The sprocket hub of a tracked vehicle slides on to a keyed shaft and needs a retainer on its outer end. Measure from the hub's end face, outward.

The hub is 74.7 across with a 45 mm bore. Two opposite keyways, 14 wide, open in its face and reach out to 52.6 across. The shaft ends 1 mm inside the face and is tapped M12, 24 deep, on its axis. An M12 × 30 cap screw with a head 12 high goes in there. A fixed cover stands 22 outside the face, and nothing that turns may touch it.

When the vehicle turns on the spot, the track can push the hub sideways with up to 1.8 kN. The retainer also holds the shaft's bearings and sleeves together through the hub. Mud and water reach it. We build 120 a year.

A plain disc under the screw's head does it. The shaft stops 1 mm short, so the disc bears on the hub and not on the shaft, and the screw really clamps the stack.

I make it 64 across. That covers both keyways, which end at 52.6, and leaves nearly 5 mm outside their corners to press on; the keys can't creep out. It also stays inside the hub's 74.7.

Thickness is bounded by the cover: 8 for the disc and 12 for the head leave 2 mm. A 10 mm disc would put the head against the cover. The screw still has 21 mm of thread in the shaft. The side push of 1.8 kN is small for 8 mm of steel.

S235 plate, laser-cut with its 13.5 hole, tumbled to take off the edges, and zinc plated. Turning it from bar would add work and no function.

The part in build123d (millimetres):

```python
"""End plate."""

from build123d import *

UP, DOWN = (Align.CENTER, Align.CENTER, Align.MIN), (Align.CENTER, Align.CENTER, Align.MAX)
CLEAR = {3: 3.4, 4: 4.5, 5: 5.5, 6: 6.6, 8: 9, 10: 11, 12: 13.5, 16: 18}  # ISO 273 medium, but M16 has a pipe flange's 18
END_PLATE_T = 8


def on(plane, points):
    """Places on a plane; a number stands for the level plane at that height."""
    plane = plane if isinstance(plane, Plane) else Plane.XY.offset(plane)
    return [plane.location * Pos(*p) for p in points]


def drill(places, diameter, depth):
    with Locations(*places):
        Cylinder(diameter / 2, depth, align=DOWN, mode=Mode.SUBTRACT)


with BuildPart() as plate:
    Cylinder(32, END_PLATE_T, align=UP)
    drill(on(END_PLATE_T, [(0, 0)]), CLEAR[12], END_PLATE_T)

result = plate.part
```
